Sparks fly from a small flint wheel inside a toy robot's chest, and children watch them through this window.
- It closes a Ø19.8 mm round hole in a wall 1.2 mm thick. A flat collar of Ø24.6 mm surrounds the hole outside.
- It may stand up to 12 mm ahead of the collar and reach 3 mm behind the wall.
- The sparks must show red from the front and from the sides.
- A child may pull on it with 90 N, and the toy may fall 850 mm on it.
- It is fitted from the front and never comes off.
- 100,000 a year.

To be seen from the sides the window has to bulge, so it is a nearly half-round dome, 9.5 mm high. Clear red polycarbonate suits it: it is transparent and much tougher in a fall than acrylic or polystyrene. It is moulded in a polished cavity, parted at the face that meets the collar.

A ring of Ø21.4 × 1.4 mm rests on the collar and hides the edge of the hole. Behind it a Ø19.7 mm spigot enters the hole with 0.05 mm a side for cement. It reaches 1.7 mm, so the whole wall thickness is bonded: 90 N / (π × 19.7 × 1.2) = 1.2 MPa. A chamfer on its tip leads it in.

The dome's wall is 1.2 mm.

The part in FreeCAD (millimetres):

```python
"""Dome. Drawn along z, with the face of the collar at z = 0."""

import math

import FreeCAD as App
import Part
from FreeCAD import Vector

wall = 1.2
dome_ring_d = 21.4
dome_d = 18.6
dome_ring_t = 1.4
dome_height = 9.5
dome_hole = 19.8

r, ring, spigot, rise = dome_d / 2, dome_ring_d / 2, dome_hole / 2 - 0.05, dome_height - dome_ring_t
ball = (r * r + rise * rise) / (2 * rise)


def radius_arc(start, end, radius):
    """The short arc from start to end in the XZ plane, bulging away from the axis."""
    chord = end - start
    sagitta = radius - math.sqrt(radius**2 - (chord.Length / 2) ** 2)
    outward = Vector(-chord.z, 0, chord.x).normalize()
    middle = (start + end) * 0.5 + outward * sagitta
    return Part.Arc(start, middle, end).toShape()


top = Vector(0, 0, dome_height)
inner_top = Vector(0, 0, dome_height - wall)
points = [
    Vector(x, 0, z)
    for x, z in [
        (r, dome_ring_t),
        (ring - 0.4, dome_ring_t),
        (ring, dome_ring_t - 0.4),
        (ring, 0),
        (spigot, 0),
        (spigot, -wall - 0.2),
        (spigot - 0.3, -wall - 0.5),
        (spigot - 1.2, -wall - 0.5),
        (r - wall, dome_ring_t),
    ]
]

edges = [radius_arc(top, points[0], ball)]
edges += Part.makePolygon(points).Edges
edges.append(radius_arc(inner_top, points[-1], ball - wall))
edges.append(Part.LineSegment(inner_top, top).toShape())

profile = Part.Face(Part.Wire(edges))
dome = profile.revolve(Vector(0, 0, 0), Vector(0, 0, 1), 360)

result = dome
Part.show(result)
```
